We need the upper body cover of a greenhouse sprayer, round the tank's top. x and y count from mid-wheelbase (y rearward), z from the floor.

- It rests on two frame tubes, 30 mm wide, at y = ±235 with their tops at z = 809.
- Its lower edge presses on foam on the body panels' flanges at z = 637. The foam is 6 mm thick and should lose about 30%. The flanges are 24 mm wide, with outer edges at x = ±300 and y = 425. Run-off must not get inside.
- A separate hood meets it at y = -253.
- A lid, x = ±272 and y = -222 to 212, seals on its top. The tank must be reachable beneath.
- M5 hinge screws go into the rear tube at x = ±74 and ±106, y = 239; latch screws into the front one at x = ±206 and ±230, y = -238.
- Steel pads 64 mm square come through at (±170, 295).
- A 22 mm stop button sits at (0, 365).
- 100 a year; no steel moulds.

A large, shallow cover at 100 a year suits vacuum forming: one cheap tool, ABS with a 3 mm wall, then paint.

The walls lean out by 3 degrees so that the part leaves its tool. The same lean carries the lower edge out to x = ±291, near the middle of the flanges, so water runs down outside the line where the edge presses on the foam. The edge ends at z = 641.2, which squeezes the foam to 4.2 mm.

The front is formed closed, to keep the sheet even, and is then trimmed off to meet the hood. The roof lies directly on the frame tubes. Hinge and latch screws clamp through it into steel, so the lid's forces don't hang on plastic.

A routed opening of 470 × 400 mm gives access to the tank and leaves a flat band for the lid's seal. The pads pass through 68 mm square holes with 2 mm all round. Left open, that gap would let the roof's run-off into the body. Once the cover is screwed down, the gap is therefore filled all round with non-sag, neutral-cure silicone, to the roof's full 3 mm. The bead has to be cut before the cover can come off, and laid afresh when it goes back. Eight 6.6 mm screw holes and one of 22.5 mm for the button complete it.

The model, in FreeCAD:

```python
"""Shell."""

import math
import FreeCAD as App
import Part
from FreeCAD import Vector

CLEAR = {3: 3.4, 4: 4.5, 5: 5.5, 6: 6.6, 8: 9, 10: 11}  # clearance holes; a hole at a screw's own size is tapped
THICK_SHEET = 3
ABS_WALL = 3
TUBE = 30
TOWER_TOP = 809
UPRIGHT_Y = 235
TOWER_FACE = UPRIGHT_Y + TUBE / 2
SIDE_TOP = 637
PLATE_FACE = -TOWER_FACE - THICK_SHEET  # where the hood meets the shell
DRAFT = 3
SKIRT_SEAL, SQUEEZE = 6, 0.3  # foam seals give so much of their thickness
SHELL_X, SHELL_END, SHELL_Z, SHELL_TOP, SHELL_OPENING = 282, 409, SIDE_TOP + (1 - SQUEEZE) * SKIRT_SEAL, TOWER_TOP + ABS_WALL, (470, 400, -5)
HINGE_X = 90
HINGE_SCREW_X = 16
HINGE_SCREW_Y = 239
HOOK_AT = (218, -227.5, 820)
HOOK_SCREW = (12, -238)
ARCH_R = 170
ARCH_Y = 295
FOOT_SIZE = 64
TOP_STOP_Y = 365
PANEL_HOLE = 22.5
SIDES = (1, -1)


def oblong(w, h, r, centre=(0, 0), z=0):
    stops = []
    for k, (i, j) in enumerate(((1, 1), (-1, 1), (-1, -1), (1, -1))):
        middle = Vector(centre[0] + i * (w / 2 - r), centre[1] + j * (h / 2 - r), z)
        angles = [math.radians(90 * k + a) for a in (0, 45, 90)]
        stops.append([middle + Vector(r * math.cos(a), r * math.sin(a), 0) for a in angles])
    edges = []
    for a, b in zip(stops, stops[1:] + stops[:1]):
        edges.append(Part.Arc(*a).toShape())
        edges.append(Part.LineSegment(a[-1], b[0]).toShape())
    return Part.Wire(edges)


def holes(d, centres):
    return [Part.makeCylinder(d / 2, 1000, Vector(x, y, 0)) for x, y in centres]


def pair(point):
    return [(s * point[0], *point[1:]) for s in SIDES]


SKIRT = math.tan(math.radians(DRAFT))
SHELL_SCREWS = [(s * x + i * dx, y) for x, dx, y in ((HINGE_X, HINGE_SCREW_X, HINGE_SCREW_Y), (HOOK_AT[0], *HOOK_SCREW)) for s in SIDES for i in SIDES]
SHELL_WINDOWS = [oblong(*SHELL_OPENING[:2], 30, (0, SHELL_OPENING[2])), *(oblong(FOOT_SIZE + 4, FOOT_SIZE + 4, 6, c) for c in pair((ARCH_R, ARCH_Y)))]


def shell_body(wall, front=PLATE_FACE - 40, foot=SHELL_Z):
    top = SHELL_TOP - wall
    flares = [(z, SKIRT * (SHELL_TOP - z) - wall) for z in (foot, top)]
    body = Part.makeLoft([oblong(2 * (SHELL_X + f), SHELL_END - front + 2 * f, 20 + f, (0, (SHELL_END + front) / 2), z) for z, f in flares], True, True)
    return body.makeFillet(8 - wall, [e for e in body.Edges if e.CenterOfMass.z > top - 0.01])


shell = shell_body(0).cut(shell_body(ABS_WALL))
shell = shell.common(Part.makeBox(1000, 1000, 1000, Vector(-500, PLATE_FACE + 0.5, 0)))

cuts = [Part.Face(w).extrude(Vector(0, 0, 1000)) for w in SHELL_WINDOWS]  # silicone fills the gaps round the pads
cuts += holes(CLEAR[6], SHELL_SCREWS)
cuts += holes(PANEL_HOLE, [(0, TOP_STOP_Y)])

result = shell.cut(cuts).removeSplitter()
Part.show(result)
```
